A welding head carries its wire spool round the pipe, and hoses lie wound on the pipe just behind it. This part keeps them off the turning spool.

Positions are in the plane of the mounting face, from the pipe's axis, with Y outward through the spool's centre.

- Mounting face: the end of an arm, from X −26.5 to −8 and from Y 86.5 to 91.5, with M2.5 threads at X −22 and X −13, both at Y 89.
- The spool is 100 mm in diameter and reaches from Y 40.5 to Y 85.5. Its edge turns 1 mm in front of the mounting plane.
- The pipe's radius is 30.15 mm.
- A motor of 35 mm diameter stands at X 51.8, Y 19.4.
- Loads are knocks and rubbing hoses.
- 150 heads a year, one on each.

A flat plate does the job, since the arm's end already stands behind the spool's edge. It is laser-cut from 2 mm 5052 aluminium sheet and anodised black, with no bends.

The plate stands 2 mm behind the mounting face, on a 2 mm spacer at each screw. Standard spools of this size may be up to 102 mm in diameter, which takes up the whole 1 mm in front of that face, and any play on the spindle would make the edge rub on a plate screwed straight to the arm. On its spacers the plate clears a 100 mm spool by 3 mm and the largest by 2 mm. The spacers are 5 mm across, to match the arm's end, and the screws are M2.5 x 8, which leaves 4 mm of each in the arm.

The main field runs from X −46 to 36 and from Y 36 to 80. Its inner edge passes the pipe by nearly 6 mm and reaches 4.5 mm below the spool's inner flange, where the hoses lie. On the right it stops at 36 mm, which leaves 7 mm to the motor. Taken out to 46 mm, as on the left, it would leave about 1 mm.

A tab 18 mm wide rises from the field to the arm, with two 2.9 mm holes for M2.5 button screws. Two screws side by side stop the plate from turning when a hose rubs along it. Outer corners of the field have a 4 mm radius, so they don't cut into a hose. The sheet's edges, left square by the laser, would still chafe a hose that rubs along them, so they are rounded to a 0.5 mm radius on both faces, all round, before anodising.

CAD program (CadQuery, mm):

```python
"""Spool guard. X and Y start from the pipe's axis; the mounting face lies at Z -129, and the plate stands behind it on spacers, from -131 to -133."""

import cadquery as cq

CLEARANCE = {2: 2.4, 2.5: 2.9, 3: 3.4, 4: 4.5, 5: 5.5, 6: 6.4}  # ISO 273
BLOCK_Y = (68.5, 86.5)
SPOOL_ARM_T, SPOOL_ARM_END = 5, -129
GUARD_SCREWS = (-22, -13)
GUARD_X, GUARD_Y, GUARD_T = (-46, 36), (36, 80), 2
GUARD_SPACER = 2  # at each screw; a 102 mm spool reaches the mounting face
GUARD_EDGE = 0.5  # radius, for the hoses that rub along the sheet

SPOOL_ARM_OUT = BLOCK_Y[1] + SPOOL_ARM_T
GUARD_SPOTS = [(x, BLOCK_Y[1] + SPOOL_ARM_T / 2) for x in GUARD_SCREWS]

(low, high), (inner, outer), tab = GUARD_X, GUARD_Y, (GUARD_SCREWS[0] - 4.5, GUARD_SCREWS[1] + 4.5)
guard = (
    cq.Workplane("XY", origin=(0, 0, SPOOL_ARM_END - GUARD_SPACER))
    .polyline([
        (low, inner), (high, inner), (high, outer), (tab[1], outer),
        (tab[1], SPOOL_ARM_OUT + 1), (tab[0], SPOOL_ARM_OUT + 1), (tab[0], outer), (low, outer),
    ])
    .close()
    .extrude(-GUARD_T)
)
guard = guard.edges("|Z and (<X or >X)").fillet(4)
guard = guard.edges("|Z").filter(lambda e: tab[0] - 1 < e.Center().x < tab[1] + 1).fillet(2)
guard = guard.faces("|Z").edges().fillet(GUARD_EDGE)

# the screw holes keep their full seats
guard = (
    guard.faces(">Z")
    .workplane(origin=(0, 0, 0))
    .pushPoints(GUARD_SPOTS)
    .hole(CLEARANCE[2.5])
)

result = guard
```
